This plate closes one side of a tracked robot and holds the outer ends of its axles and rollers. Datum: the robot's middle, at axle height; the pattern is alike at both ends and above and below.

Wheel axles stand at x = 346 and slide 8 mm each way, in 16 mm spacers that pass through the plate. Their blocks are clamped by M8 square-neck bolts at (337, 31.5), which slide along. Roller shafts take M8 bolts at (55.5, 80). Motor boxes, centred at x = 174.5, have M5 threads 41 mm to each side and in the middle, 52 mm up, and one at axle height, 41 mm toward the robot's middle. Chain adjusting bolts lie behind the plate at (150.5, 16) and must be reached with it on. Two stiffening ribs end at x = 301.5 and have 40 x 3 mm tabs at x = 80 and 240, 32 mm up; screw flanges have upright 6 x 40 mm tabs at x = 290.

One axle may carry 580 N upright and push outward with 330 N. 200 a year.

Everything here is a hole or a slot in one plane, so a laser-cut plate of 5052-H32 does it, and the ribs weld to it. It is 4 mm thick, since 3 mm is too thin for the outward push.

The upright load acts in the plate's own plane: 580 N, 138.5 mm from the last box screws, makes 80 N m there, or about 10 MPa. The outward push bends the bare sheet past the ribs: 330 N x 52.5 mm = 17 N m, or 56 MPa. The sheet's yield is 193, but the flange's weld, less than 10 mm away, softens it there to about 90. At 3 mm the stress would be about 100 MPa, and the plate could stay bent. That 4 mm withstands the push is to be tested.

The axles' blocks bear on the plate's outer face, which stands 1 mm farther out than a 3 mm plate's. So the designer of the axles' spacers is asked to lengthen them by 1 mm, from 15 to 16 mm.

The plate is 820 mm long. Ears rise to 95 mm to reach the roller bolts, with a 16 mm radius round each. Toward the ends the outline tapers.

The axle slots are 17 mm high, 1 mm over the spacer, and allow the 16 mm of travel. The clamp slots, 25 x 9 mm, keep the square necks from turning, so one spanner is enough. Four slots of 56 x 12 mm let a key reach the chain's adjusting bolts. The tab slots have 0.4 mm of play, so ribs and flanges place themselves for welding.

The part in FreeCAD (millimetres):

```python
"""Side plate."""

import math

import FreeCAD as App
import Part
from FreeCAD import Vector

SHEET = 3  # the ribs
MEDIUM = 4  # this plate: at 3 the outward push could leave it bent beside the flange's weld
THICK = 6
TAB_PLAY = 0.4
M5_CLEAR = 5.5
M8_CLEAR = 9
AXLE_X = 346
HULL_H = 62
EAR_ROOT_X, EAR_TIP, EAR_R, VALLEY_H, VALLEY_R = 100.5, (57, 98.5), 16, 63, 25
SIDE_OUTLINE, SIDE_R = [(250, HULL_H), (369, 52), (410, 28)], 6
SIGHT_SLOT, SIGHT_H = (56, 12), 14  # a key reaches the chain's adjusting bolts through them
RIB_H = 32
RIB_TABS, RIB_TAB = (-240, -80, 80, 240), 40
BRIDGE_X = 174.5
SIDE_SCREW_PITCH, SIDE_SCREW_H = 41, 52
SIDE_SCREWS = [(i * SIDE_SCREW_PITCH, j * SIDE_SCREW_H) for i in (-1, 0, 1) for j in (-1, 1)] + [(-SIDE_SCREW_PITCH, 0)]
TRAVEL = 8
CLAMP_X, CLAMP_H = -9, 31.5
FLANGE_X, FLANGE_TAB = 290, 40  # the tab is welded from behind, so that no bead lies under the nuts on the flange's screws
SPACER_D = 16
ROLLER_X, ROLLER_H = 55.5, 80


def mirrored(quarter):
    """A whole outline from its corners in the first quadrant, listed clockwise."""
    half = quarter + [(x, -y) for x, y in reversed(quarter) if y]
    return half + [(-x, y) for x, y in reversed(half) if x]


def rounded_prism(corners):
    """A plate from its corners (x, y, radius), listed counterclockwise."""
    points = [Vector(x, y, 0) for x, y, _ in corners]
    starts, mids, ends = [], [], []
    for i, (_, _, radius) in enumerate(corners):
        p = points[i]
        before = (points[i - 1] - p).normalize()
        after = (points[(i + 1) % len(points)] - p).normalize()
        half_angle = before.getAngle(after) / 2
        inward = (before + after).normalize()
        setback = radius / math.tan(half_angle)
        starts.append(p + before * setback)
        mids.append(p + inward * (radius / math.sin(half_angle) - radius))
        ends.append(p + after * setback)
    edges = []
    for i, (_, _, radius) in enumerate(corners):
        edges.append(Part.LineSegment(ends[i - 1], starts[i]).toShape())
        if radius:
            edges.append(Part.Arc(starts[i], mids[i], ends[i]).toShape())
    return Part.Face(Part.Wire(edges)).extrude(Vector(0, 0, MEDIUM))


def round_hole(x, y, diameter):
    return Part.makeCylinder(diameter / 2, MEDIUM, Vector(x, y, 0))


def rectangle(x, y, length, width):
    return Part.makeBox(length, width, MEDIUM, Vector(x - length / 2, y - width / 2, 0))


def rounded_rectangle(x, y, length, width, radius):
    signs = [(-1, -1), (1, -1), (1, 1), (-1, 1)]
    return rounded_prism([(x + i * length / 2, y + j * width / 2, radius) for i, j in signs])


def slot(x, y, length, width):
    """A slot along x, with its overall length."""
    r = width / 2
    c = length / 2 - r
    wire = Part.Wire([
        Part.LineSegment(Vector(x - c, y - r, 0), Vector(x + c, y - r, 0)).toShape(),
        Part.Arc(Vector(x + c, y - r, 0), Vector(x + c + r, y, 0), Vector(x + c, y + r, 0)).toShape(),
        Part.LineSegment(Vector(x + c, y + r, 0), Vector(x - c, y + r, 0)).toShape(),
        Part.Arc(Vector(x - c, y + r, 0), Vector(x - c - r, y, 0), Vector(x - c, y - r, 0)).toShape(),
    ])
    return Part.Face(wire).extrude(Vector(0, 0, MEDIUM))


def plate_with_ears(end, radius):
    """The plate, with the holes for the roller bolts and the flanges' tabs."""
    radii = {0: VALLEY_R, EAR_TIP[0]: EAR_R}
    radii.update({x: radius for x, _ in end})
    outline = mirrored([(0, VALLEY_H), EAR_TIP, (EAR_ROOT_X, HULL_H), *end])
    plate = rounded_prism([(x, y, radii.get(abs(x), 0)) for x, y in reversed(outline)])
    holes = [round_hole(i * ROLLER_X, j * ROLLER_H, M8_CLEAR) for i in (-1, 1) for j in (-1, 1)]
    holes += [rectangle(i * FLANGE_X, 0, THICK + TAB_PLAY, FLANGE_TAB + TAB_PLAY) for i in (-1, 1)]
    return plate.cut(holes)


plate = plate_with_ears(SIDE_OUTLINE, SIDE_R)
holes = []
for i in (-1, 1):
    holes.append(slot(i * AXLE_X, 0, 2 * TRAVEL + SPACER_D + 1, SPACER_D + 1))
    for j in (-1, 1):
        # for the square neck of an ISO 8678 bolt
        holes.append(rounded_rectangle(i * (AXLE_X + CLAMP_X), j * CLAMP_H, 2 * TRAVEL + M8_CLEAR, M8_CLEAR, 0.5))
        holes.append(slot(i * BRIDGE_X, j * SIGHT_H, *SIGHT_SLOT))
holes += [round_hole(end * (BRIDGE_X + x), h, M5_CLEAR) for end in (-1, 1) for x, h in SIDE_SCREWS]
holes += [rectangle(x, h, RIB_TAB + TAB_PLAY, SHEET + TAB_PLAY) for x in RIB_TABS for h in (-RIB_H, RIB_H)]

result = plate.cut(holes)
Part.show(result)
```
